Two flat steel fingers on a laboratory robot pick up microplates by their long sides. Bare steel slips on smooth plastic, so each finger needs a lining.

A finger is 35 mm wide at its lower end and straight for the lowest 41 mm. With the jaws open the fingers' faces are 108.1 mm apart, and each can close by 12 mm. Plates are 85.48 mm wide, 14.35 to 44 mm high and up to 0.5 kg. The jaws press with 20 N, 35 N at peak. The finger goes down beside a plate in its holder, so the lining must stay thin and inside the finger's outline. It meets the occasional splash and is replaced when worn. 300 a year.

To hold 0.5 kg between two faces at 20 N, friction must exceed 4.9 / (2 x 20) = 0.12, before any allowance for acceleration. Soft closed-cell foam should give well over that on smooth plastic, follows small ribs in the plate's side and does not soak up a splash. The grip should still be tested with wet plates.

The pad is 30 mm wide, 20 mm high and 2 mm thick, and is glued level with the finger's lower end. It covers the full side of a 14.35 mm plate and stays 2.5 mm inside the finger's edges. At 20 N the pressure on such a plate is about 0.05 MPa.

With 2 mm on each finger the open gap is 104.1 mm. The jaws meet a plate after 9.3 mm each, which leaves 2.7 mm of travel to squeeze the foam. Pads are laser-cut from sheet, with corners rounded to 2 mm so that they are less likely to peel.

The model, in CadQuery:

```python
"""Finger pad."""

import cadquery as cq

P19 = 19.05
PAD_T = 2
JAW_Y = (35, 35 + P19)
FINGER_X = 135.5
FINGER_W = 35
FINGER_LOW = 404

cushion = (
    cq.Workplane("XY")
    .box(FINGER_W - 5, PAD_T, 20, centered=(True, False, False))
    .edges("|Y")
    .fillet(2)
    .translate((FINGER_X, JAW_Y[1] - PAD_T, FINGER_LOW))
)

result = cushion
```
